The anchor hook of a rope puller hangs in a sheet-steel clevis, and this pin carries it. The puller's full pull of 9.8 kN goes through it. One per puller, 60,000 a year.

Interfaces, measured along the pin's axis from the middle of the clevis:
- Clevis legs of 3.5 mm hardened strip with 10.3 mm holes. On the axis their outer faces are 24.6 mm apart and their centres 21 mm apart. Each leg leans 8 degrees, so the faces are wider apart above the pin.
- Hook eye 10.5 mm thick in the middle. Its 14 mm bore is waisted, so it bears on the pin at the centre only.
- The hook must swing freely.
- The pin goes in from one side after the clevis is on the puller. It must not work out under shaking, yet must come out again to change a hook.
- Rain, mud and no regular care.

The hook bears at the pin's centre, so bending decides the size. The moment is 9,800 N × 21 mm / 4 = 51 N m. In a 10 mm pin that gives about 525 MPa, while an 8 mm pin would see over 1,000. I use 23MnB4, cold headed, hardened to class 10.9 (yield about 900 MPa) and zinc plated.

A 13 mm head, 2.5 mm high, stops one end. At the other end a rolled groove, 8 mm at its floor, takes a standard E-clip that comes off with a screwdriver. The groove lies outside the legs, away from the greatest bending.

The grip is 27 mm although the legs measure 24.6 mm on the axis. They lean, so head and clip touch them higher up, where they are about 26.6 mm apart. Beyond the groove 2 mm of full diameter backs the clip, and both end rims are rounded by 0.5 mm.

The model, in FreeCAD:

```python
"""Clevis pin. The origin is on the axis under the head, the shank runs toward -Z, and the middle of the clevis is at z = -13.5."""

import FreeCAD as App
import Part
from FreeCAD import Vector

E_CLIPS = {7: (14, 0.9), 8: (16, 1)}  # DIN 6799 by groove: outside, thickness
CLEVIS_PIN = (10, 8, 13, 2.5, 27)  # shank, groove, head, head's height, grip
PIN_TIP = 2


def groove_width(groove):
    return E_CLIPS[groove][1] + 0.05


def make_pin(d, groove, head_d, head_h, grip):
    """A headed pin with a groove for a DIN 6799 E-clip."""
    groove_z = -grip - groove_width(groove)
    tip_z = groove_z - PIN_TIP

    head = Part.makeCylinder(head_d / 2, head_h)
    shank = Part.makeCylinder(d / 2, grip, Vector(0, 0, -grip))
    neck = Part.makeCylinder(groove / 2, groove_width(groove), Vector(0, 0, groove_z))
    tip = Part.makeCylinder(d / 2, PIN_TIP, Vector(0, 0, tip_z))
    pin = head.multiFuse([shank, neck, tip]).removeSplitter()

    end_edges = [
        e
        for e in pin.Edges
        if abs(e.CenterOfMass.z - head_h) < 1e-4 or abs(e.CenterOfMass.z - tip_z) < 1e-4
    ]
    return pin.makeFillet(0.5, end_edges)


result = make_pin(*CLEVIS_PIN)
Part.show(result)
```
